Beside a conveyor stand two upright rods, 9.53 mm in diameter. Each carries a level arm of the same diameter: one is a plain guide rod 125 mm long, the other the stem of a 45 g light sensor that counts pens. Design the joint between rod and arm.

Operators raise, lower and swing the arm whenever the pen length changes, with bare hands. How far the arm reaches over the belt is set once by the fitter, and should not shift when the height is changed. The two rods cross at right angles and can't share one plane. Loads are small, apart from a knock by an elbow, which may turn the arm but mustn't break anything. The surroundings are clean, with some alcohol wiping. 60 a year.

Two settings with different users call for two separate clampings. A split clamp with a single screw would free both rods at once, and the fitter's setting would be lost at each change.

So one small block, 22 × 37 × 22 mm, is milled from 6061 plate and anodised. It has two crossed 9.6 mm bores, which slide on the 9.53 mm rods. Their axes are 13 mm apart, which leaves 13 − 9.6 = 3.4 mm of metal between them.

An M5 thread enters each bore from its own end of the block. A star knob on the upright's side is turned by hand; a set screw on the arm's side needs a key. Each thread has 12 − 4.8 = 7.2 mm of metal, about 1.4 times its diameter. The screws hold by friction alone, so an elbow turns the arm and breaks nothing. Corners have a 4 mm radius, since hands work here.

The model, in build123d:

```python
"""Cross clamp. The upright rod runs along z, the arm along x."""

from build123d import *

UP = (0, 0, 1)
RIGHT = (1, 0, 0)
BACK = (0, 1, 0)
FRONT = (0, -1, 0)
CROSS_OFFSET = 13


def facing(point, way, x_way=None):
    """A place whose z axis points that way."""
    return Plane(origin=point, x_dir=x_way, z_dir=way).location


def plate(length, width, thickness, radius=2, centre=(0, 0), z=0, mode=Mode.ADD):
    with BuildSketch(Plane.XY.offset(z)) as outline:
        with Locations(centre):
            RectangleRounded(length, width, radius)
    extrude(outline.sketch, amount=thickness, mode=mode)


def barrel(d, length, starts=((0, 0, 0),), way=UP, mode=Mode.ADD):
    with Locations(*[facing(p, way) for p in starts]):
        Cylinder(d / 2, length, align=(Align.CENTER, Align.CENTER, Align.MIN), mode=mode)


def holes(d, depth, starts=((0, 0, 0),), way=UP):
    barrel(d, depth, starts, way, Mode.SUBTRACT)


with BuildPart() as clamp:
    plate(22, CROSS_OFFSET + 24, 22, 4, (0, -CROSS_OFFSET / 2), -11)
    holes(9.6, 22, [(0, 0, -11)])
    holes(9.6, 22, [(-11, -CROSS_OFFSET, 0)], RIGHT)
    holes(5, 12, [(0, 12, 0)], FRONT)
    holes(5, 12, [(0, -CROSS_OFFSET - 12, 0)], BACK)

result = clamp.part
```
